Turning a knob on a hydraulic hand tool backs a stem off a ball valve and lets the ram return. The part wanted here closes the valve's port and carries that stem. Distances are from the outer face of the port's sealing ring.

- Port: female thread M14 x 1, reaching 12 mm inward, in a round spot face Ø22. The copper sealing ring is 14 x 18 x 1.5 mm.
- Stem: thread M8 x 1, with a Ø8.9 collar near its inner end. With the valve shut, the collar's outer end is 2.35 mm inward. It must be stopped after 0.85 of a turn, so that the stem can never be screwed out.
- The collar carries an O-ring 6 x 1.8 in a Ø6 groove, between 4.6 and 7.2 mm inward. It has to seal at every position of the stem.
- The knob begins 10.3 mm outward.
- The shut ball pushes the stem outward with 81.6 MPa × 9.4 mm² = 770 N.
- Mineral oil inside, rain and dust outside.
- 5,000 a year.

The stem must turn freely yet never come out, so it goes in from the inner end and its collar is too big for the M8 thread. The collar runs in a Ø9 bore that ends 1.5 mm inside the sealing face. From 2.35 mm that leaves 0.85 mm of travel, which is 0.85 of a turn at 1 mm pitch.

The same bore seals the stem. It squeezes the 1.8 mm O-ring into 1.5 mm. Its mouth opens to Ø10, wider than the free ring's 9.6 mm, so the ring enters without being cut.

The largest load comes from tightening the cap. A torque of 20 N·m pulls with about 20 / (0.2 × 0.014) = 7,100 N, which beds the soft copper ring. At the thread relief there are 59 mm² between Ø12.5 and Ø9, and with the ball's push (7,100 + 770) / 59 = 133 MPa. Cold-drawn free-cutting steel yields at about 375 MPa and is enough, turned from 18 mm hexagon bar. The hexagon takes a spanner, fits inside the Ø22 spot face and presses on the whole width of the copper ring. It is 8 mm high, which leaves 2.3 mm to the knob.

CAD program (build123d, mm):

```python
"""Release cap."""

from build123d import *

NECK_W, NECK_DEEP = 2, 0.75  # relief behind the M14 thread
CAP_THREAD = 14
CAP_AF, CAP_HEX, CAP_MALE, CAP_BORE, CAP_BORE_L = 18, 8, 10.5, 9, 9
STEM_THREAD = 8


def turned(outline):
    """Revolves the corners (diameter, z) or (diameter, z, fillet) about Z."""
    with BuildPart() as part:
        with BuildSketch(Plane.XZ) as section:
            Polygon(*[(d / 2, z) for d, z, *_ in outline], align=None)
            for d, z, radius in [corner for corner in outline if len(corner) == 3]:
                fillet(section.vertices().sort_by_distance((d / 2, z))[0], radius)
        revolve(axis=Axis.Z)
    return part.part


def ring(outer, inner, start, end):
    return turned([(inner, start), (outer, start), (outer, end), (inner, end)])


def hexagon(af, start, end):
    with BuildPart() as bar:
        with BuildSketch(Plane.XY.offset(start)):
            RegularPolygon(af / 2, 6, major_radius=False)
        extrude(amount=end - start)
    return bar.part


def male_end(d, length):
    """Corners of a small thread from -length to a shoulder at 0."""
    return [(d - 2 * NECK_DEEP, -length), (d, NECK_DEEP - length), (d, 0)]


def neck(d, start=-NECK_W):
    """The relief groove at which a small thread ends."""
    return ring(d + 1, d - 2 * NECK_DEEP, start, start + NECK_W)


CAP_CROWN = [(CAP_AF + 4, CAP_HEX - 1), (CAP_AF, CAP_HEX)]
CAP_INSIDE = [(CAP_BORE + 1, -CAP_MALE), (CAP_BORE, 1 - CAP_MALE), (CAP_BORE, CAP_BORE_L - CAP_MALE)]

with BuildPart() as cap:
    add(turned([*male_end(CAP_THREAD, CAP_MALE), (CAP_AF + 4, 0), *CAP_CROWN, (STEM_THREAD, CAP_HEX), (STEM_THREAD, CAP_BORE_L - CAP_MALE), *CAP_INSIDE[::-1]]))
    add(neck(CAP_THREAD), mode=Mode.SUBTRACT)
    add(hexagon(CAP_AF, -CAP_MALE, CAP_HEX), mode=Mode.INTERSECT)

result = cap.part
```
